Pivot pin for hand scissors used outdoors on fruit. It joins two blades for life, and users will not adjust it. Heights are from the plane z = 0 in which the blades meet.

- Above z = 0: a blade 1.9 mm thick with a 3.0 mm hole, to be held fast, then a washer of 3.2 mm bore, 7 mm outside and 0.5 mm thick.
- Below z = 0: a blade 1.9 mm thick with a 4.0 mm hole, which must turn freely with no more than 0.1 mm of play.
- Under that blade: two disc springs, 8 mm outside and 4.2 mm bore, to be held at 0.40 mm high each. They push with about 95 N.
- Shear between the blades: up to 635 N.
- Rain and sap; an occasional drop of oil.
- 50,000 a year.

Two hole sizes lead to a stepped pin. The 3.92 mm shank leaves 0.08 mm of play, but scatter in heading alone may take it to 0.13, past the 0.1 allowed. So the shank is sized after heading to 3.92–3.95 mm, and the turning blade's designer is asked for a hole reamed to 4.00–4.02 mm and kept free of paint: that leaves 0.05 to 0.10 mm. The shank is 1.9 + 2 × 0.4 = 2.7 mm long, so its length and the blade's thickness set the springs' height. The shoulder at z = 0 seats the fixed blade.

The stem fills the 3 mm hole and is the weakest section in shear: 635/7.07 = 90 MPa. Its tail, spread to 5 mm over the washer, can't work loose as a screw could. The 6 mm head reaches well beyond the springs' 4.2 mm bore.

Stainless 304 resists rain and is ductile enough to spread. The rivet is cold-headed from wire of about the stem's size, so shank and head are upset and hardened while the stem stays soft. The shank needs that: spreading takes an estimated 3 kN, or 3000/12.1 = 250 MPa, more than annealed 304 is sure to bear.

The part in FreeCAD (millimetres):

```python
"""Rivet. With its tail spread over the washer; the shoulder is on z = 0."""

import math

import FreeCAD as App
import Part
from FreeCAD import Vector

STRIP_T = 2
FACE_STOCK = 0.1  # ground off the inner face
BLADE_T = STRIP_T - FACE_STOCK
PIVOT_HOLE_D, RIVET_HOLE_D = 4, 3  # in the rear and the front blade
SHANK_D = PIVOT_HOLE_D - 0.08  # sized after heading to 3.92 to 3.95, for a hole reamed to 4.00 to 4.02
HEAD_D, HEAD_H, HEAD_R, NECK_R = 6, 1.2, 0.4, 0.2
TAIL_D, TAIL_FLAT_D = 5, 3.3  # the spread end, which slopes from a flat to its rim
TAIL_H, TAIL_RIM_H, TAIL_R = 0.7, 0.4, 0.3
WASHER_T = 0.5
DISC_FREE_H = 0.55
DISC_H = DISC_FREE_H - 0.15  # as fitted
SHANK_L = BLADE_T + 2 * DISC_H
STEM_L = BLADE_T + WASHER_T
RIVET_BASE = -SHANK_L - HEAD_H
RIVET_BODY = [(0, RIVET_BASE, 0), (HEAD_D / 2, RIVET_BASE, HEAD_R), (HEAD_D / 2, -SHANK_L, NECK_R),
              (SHANK_D / 2, -SHANK_L, NECK_R), (SHANK_D / 2, 0, 0)]  # r, z, corner radius


def outline(corners):
    """A face inside rounded corners."""
    points = [Vector(r, 0, z) for r, z, _ in corners]
    edges = []
    start = points[0]  # a sharp corner
    for i in range(1, len(points)):
        point, radius = points[i], corners[i][2]
        if radius:
            back = (points[i - 1] - point).normalize()
            ahead = (points[(i + 1) % len(points)] - point).normalize()
            half = back.getAngle(ahead) / 2
            setback = radius / math.tan(half)
            arc_start = point + back * setback
            arc_mid = point + (back + ahead).normalize() * (radius / math.sin(half) - radius)
            arc_end = point + ahead * setback
            edges.append(Part.makeLine(start, arc_start))
            edges.append(Part.Arc(arc_start, arc_mid, arc_end).toShape())
            start = arc_end
        else:
            edges.append(Part.makeLine(start, point))
            start = point
    edges.append(Part.makeLine(start, points[0]))
    return Part.Face(Part.Wire(edges))


def revolved(profile):
    return outline(profile).revolve(Vector(0, 0, 0), Vector(0, 0, 1), 360)


top = STEM_L + TAIL_H

result = revolved([*RIVET_BODY, (RIVET_HOLE_D / 2, 0, 0), (RIVET_HOLE_D / 2, STEM_L, 0),
                   (TAIL_D / 2, STEM_L, 0), (TAIL_D / 2, STEM_L + TAIL_RIM_H, TAIL_R), (TAIL_FLAT_D / 2, top, 0), (0, top, 0)])
Part.show(result)
```
